This part is the bottom of an underride robot's frame, 30 mm above the ground. One per robot, 100 a year. Origin under the middle of the drive axle; x across, y toward the tail.

- Bumpers surround it: inner faces at x ±327 and y ±691, inner corners cut by 28.5 mm. Their 18 holes for M5 screws, which also hold six safety edges, lie 35 mm above the ground: at x 0 and ±170 in the ends, at y ±134, ±334 and ±534 in the sides.
- Two drive units enter from below. Each has a 170 mm wheel (x 277 to 327, centred on y 0), a 20 mm arm (x 186 to 206) running forward to a castor, a motor (x 36 to 120) reaching y −240, and a 44 mm pivot boss (x 140.5 to 217.5 with its bush flanges, centred on y −180).
- Castors at x ±196, y ±495 sweep a radius of 99 mm.
- Four units, 122 × 32 mm, look down at y 135, 245 and ±300; their M5 screws are 150 mm apart.
- Two side plates, 8 mm thick, stand on it with inner faces at x ±218; cross plates, also 8 mm, stand at y ±204 and ±349. Two pivot cheeks, 15 mm thick, stand at x ±125 to ±140, from y −345 to −140. All have tabs 30 mm long: the side plates at y ±250, the cross plates at x 0, the cheeks at y −315.
- Two stop buttons sit in the robot's sides, at x 302, y −295 and at x −302, y 295; their nuts are reached from below, through this part.
- The robot is lashed down by four 22 mm holes, at x ±94, y ±643.

The part is flat and full of openings, so it is one laser-cut plate of S355, welded into the frame and then drilled and tapped. The bumper screws go into its edge: a 10 mm plate leaves 2.5 mm of steel on either side of an M5 hole.

The outline, 654 × 1,382 mm, fills the bumpers. Its corners are cut by 34 mm, about 4 mm clear of theirs.

The drive units need their full height to pass, so the wheel opening is 184 mm long for a 170 mm wheel, and runs out through the plate's edge. The same opening takes the motor, with 10 mm beyond its end, and narrows to a 32 mm slot for the arm. That slot runs into the front castor's hole. All four castor holes are 214 mm across, 8 mm clear of the sweep.

Slots 0.2 mm larger than the tabs of the standing plates locate those plates for welding.

CAD program (CadQuery, mm):

```python
"""Floor plate. Here z starts at its underside, 30 above the ground; EDGE_Z counts from the ground."""

import cadquery as cq

BUMPER_X = 333
BUMPER_Y = 697
BUMPER_T = 6
SIDE_EDGE_Y = 334
END_EDGE_PITCH = 170
SIDE_EDGE_PITCH = 200
EDGE_Z = 38
EDGE_RISE = 3
NICHE_Y = 295
FLOOR_Z = 30
FLOOR_T = 10
PLATE = 8
FLOOR_X, FLOOR_Y = BUMPER_X - BUMPER_T, BUMPER_Y - BUMPER_T
MEMBER_X, INNER_Y, OUTER_Y = 218, 200, 345  # inner faces of the side members and of the bulkheads
TAB = 30
TAB_PLAY = 0.2
FLOOR_TAB_Y = 250
CHEEK_TAB_Y = -315
RIBS_Y = (INNER_Y + PLATE / 2, OUTER_Y + PLATE / 2)
ARM_X = 186
ARM_T = 20
PIVOT_Y = -180
BOSS_WAY = 30
CHEEK_X = 140
CHEEK_T = 15
CHEEK_END = PIVOT_Y + 40
CASTOR_X = ARM_X + ARM_T / 2
CASTOR_Y = 495
CASTOR_WELL = 107
CHARGER_Y, TRACK_Y, FLOOR_READER_Y, FLOOR_UNIT_HOLES = 135, 300, 245, 150


def windows(points, w, h, radius=8):
    return cq.Workplane("XY").pushPoints(points).rect(w, h).extrude(FLOOR_T).edges("|Z").fillet(radius)


far = PIVOT_Y - BOSS_WAY
bogie = [(FLOOR_X + 5, 92), (268, 92), (268, 72), (214, 72), (214, 112), (178, 112), (178, 58), (28, 58), (28, -250), (124, -250), (124, CHEEK_END),
         (CHEEK_X, CHEEK_END), (CHEEK_X, far), (178, far), (178, -410), (210, -410), (210, far), (MEMBER_X, far), (MEMBER_X, PIVOT_Y + BOSS_WAY),
         (210, PIVOT_Y + BOSS_WAY), (210, -72), (268, -72), (268, -92), (FLOOR_X + 5, -92)]  # the bogie rises through here
units_y = (CHARGER_Y, FLOOR_READER_Y, TRACK_Y, -TRACK_Y)  # charging contacts, floor reader and track sensors

floor = (
    cq.Workplane("XY")
    .box(2 * FLOOR_X, 2 * FLOOR_Y, FLOOR_T, centered=(True, True, False))
    .edges("|Z").chamfer(34)
    .edges("|Z").fillet(4)
)
for s in (1, -1):
    floor = floor.cut(cq.Workplane("XY").polyline([(s * x, y) for x, y in bogie]).close().extrude(FLOOR_T))
floor = floor.cut(windows([(s * 266, -s * NICHE_Y) for s in (1, -1)], 56, 56))  # to the stop button's nut
floor = floor.cut(cq.Workplane("XY").rarray(2 * CASTOR_X, 2 * CASTOR_Y, 2, 2).circle(CASTOR_WELL).extrude(FLOOR_T))
floor = floor.cut(cq.Workplane("XY").rarray(188, 1286, 2, 2).circle(11).extrude(FLOOR_T))  # lashing holes

# slots for the tabs of the next plates
floor = floor.cut(
    cq.Workplane("XY")
    .rarray(2 * MEMBER_X + PLATE, 2 * FLOOR_TAB_Y, 2, 2)
    .rect(PLATE + TAB_PLAY, TAB + TAB_PLAY)
    .extrude(FLOOR_T)
)
floor = floor.cut(
    cq.Workplane("XY")
    .pushPoints([(0, s * y) for s in (1, -1) for y in RIBS_Y])
    .rect(TAB + TAB_PLAY, PLATE + TAB_PLAY)
    .extrude(FLOOR_T)
)
floor = floor.cut(
    cq.Workplane("XY")
    .pushPoints([(s * (CHEEK_X - CHEEK_T / 2), CHEEK_TAB_Y) for s in (1, -1)])
    .rect(CHEEK_T + TAB_PLAY, TAB + TAB_PLAY)
    .extrude(FLOOR_T)
)

floor = floor.cut(windows([(0, y) for y in units_y], 124, 34, 3))
floor = floor.cut(
    cq.Workplane("XY")
    .pushPoints([(s * FLOOR_UNIT_HOLES / 2, y) for y in units_y for s in (1, -1)])
    .circle(2.5)
    .extrude(FLOOR_T)
)

# screw holes of the six safety edges on the bumpers
screw_z = EDGE_Z - EDGE_RISE - FLOOR_Z
for s in (1, -1):
    floor = floor.cut(
        cq.Workplane("XZ", origin=(0, s * FLOOR_Y, screw_z))
        .pushPoints([(k * END_EDGE_PITCH, 0) for k in (-1, 0, 1)])
        .circle(2.5)
        .extrude(s * 18)
    )
    floor = floor.cut(
        cq.Workplane("YZ", origin=(s * FLOOR_X, 0, screw_z))
        .pushPoints([(sy * SIDE_EDGE_Y + k * SIDE_EDGE_PITCH, 0) for sy in (-1, 1) for k in (-1, 0, 1)])
        .circle(2.5)
        .extrude(-s * 18)
    )

result = floor
```
